A navigation lidar and a depth camera hang under a steel deck at the front of an indoor robot, on one common support that fixes their aim to each other.

Datum: lidar axis and the deck's underside; forward is −y.
- Lidar: 60 mm diameter, 190 g. It stands on a seat 33 mm below the deck and looks out above it. Three M3 threads in its base, evenly spaced on a 22 mm radius, one of them straight behind the axis; its cable leaves through the middle of the base.
- Camera: 90 mm wide, 25 mm deep, 25 mm high, 75 g. Its base is level with the lidar's, its centre at y = −43.5, with M3 threads at x = ±22.5.
- The deck has M3 threads at (±52, ±16).
- A front window limits the room to y = −60.
- Quantity: 300 a year.

Both sensors stand at one level, so one flat floor can seat them and no adjustment of height is needed between them. I fold a hat section from 3 mm aluminium sheet: laser-cut holes set the positions, and four bends set the height. The 3.4 mm holes leave the M3 screws 0.2 mm of play each way, which lets either sensor turn by about 0.5° before its screws are tight. The heading between the two must therefore be measured once on each robot and entered in its software.

The legs' inner faces are 72 mm apart, which leaves 6 mm on each side of the lidar. Their flanges reach out to ±60 mm for the four deck screws. The legs are 56 mm deep and end at y = −28. The camera is wider than the gap between them, so it sits on a nose that runs forward to y = −54; its back, at −31, clears the legs by 3 mm.

A 14 mm hole in the middle passes the lidar's cable. The sensors weigh 265 g together, about 2.6 N, so 3 mm is chosen for steady aim, not strength. Indoors the bare aluminium needs no coating.

CAD program (build123d, mm):

```python
"""Sensor bracket. A hat section that hangs the lidar under its deck; the nose carries the depth camera.

The part's origin is on the lidar's axis at the level of the sensors' seat, 33 below the deck's underside.
LIDAR_DECK_Z, LIDAR_Z, LIDAR_Y and CAMERA_Y are places in the whole robot; only their differences count here.
"""

import math
from build123d import *

ADD, CUT = Mode.ADD, Mode.SUBTRACT


def sin(angle):
    return math.sin(math.radians(angle))


def cos(angle):
    return math.cos(math.radians(angle))


def around(radius, angles):
    return [(radius * cos(a), radius * sin(a)) for a in angles]


def corners(x, y, centre=(0, 0)):
    return [(centre[0] + i * x, centre[1] + j * y) for i in (1, -1) for j in (1, -1)]


CLEAR = {3: 3.4, 4: 4.5, 5: 5.5, 6: 6.6, 10: 10.5}
LIDAR_DECK_Z = 251
LIDAR_Y = -152
LIDAR_Z = 218
LIDAR_SCREWS = around(22, (90, 210, 330))
CAMERA_Y, CAMERA_SCREW = -195.5, 22.5
BRACKET_T, BRACKET_GAP, BRACKET_HALF, BRACKET_W, BRACKET_NOSE, BRACKET_HOLE = 3, 36, 60, 56, 54, 14
BRACKET_SCREWS = corners(52, 16)


def rod(d, z0, z1, mode=ADD):
    with Locations((0, 0, z0)):
        Cylinder(d / 2, z1 - z0, align=(Align.CENTER, Align.CENTER, Align.MIN), mode=mode)


def profile(*points):
    """A closed outline in the XZ plane; a third number rounds that corner."""
    with BuildSketch() as sketch:
        Polygon(*[p[:2] for p in points], align=None)
        for x, z, r in (p for p in points if len(p) == 3):
            fillet(sketch.vertices().sort_by_distance((x, z, 0))[0], r)
    return Plane.XZ * sketch.sketch


def rounded(width, height, corner, plane=Plane.XY):
    with BuildSketch(plane) as sketch:
        RectangleRounded(width, height, corner)
    return sketch.sketch


t, x, h = BRACKET_T, BRACKET_GAP, LIDAR_DECK_Z - LIDAR_Z
with BuildPart() as part:
    extrude(profile((0, 0), (x, 0, t), (x, h, 2 * t), (BRACKET_HALF, h), (BRACKET_HALF, h - t), (x + t, h - t, t), (x + t, -t, 2 * t), (0, -t)), BRACKET_W / 2, both=True)
    mirror(about=Plane.YZ)
    extrude(rounded(2 * (x - t), BRACKET_NOSE, 5, Plane((0, -BRACKET_NOSE / 2, -t))), t)
    rod(BRACKET_HOLE, -t, 0, CUT)
    with Locations(*LIDAR_SCREWS, *[(s * CAMERA_SCREW, CAMERA_Y - LIDAR_Y) for s in (1, -1)]):
        rod(CLEAR[3], -t, 0, CUT)
    with Locations(*BRACKET_SCREWS):
        rod(CLEAR[3], h - t, h, CUT)

result = part.part
```
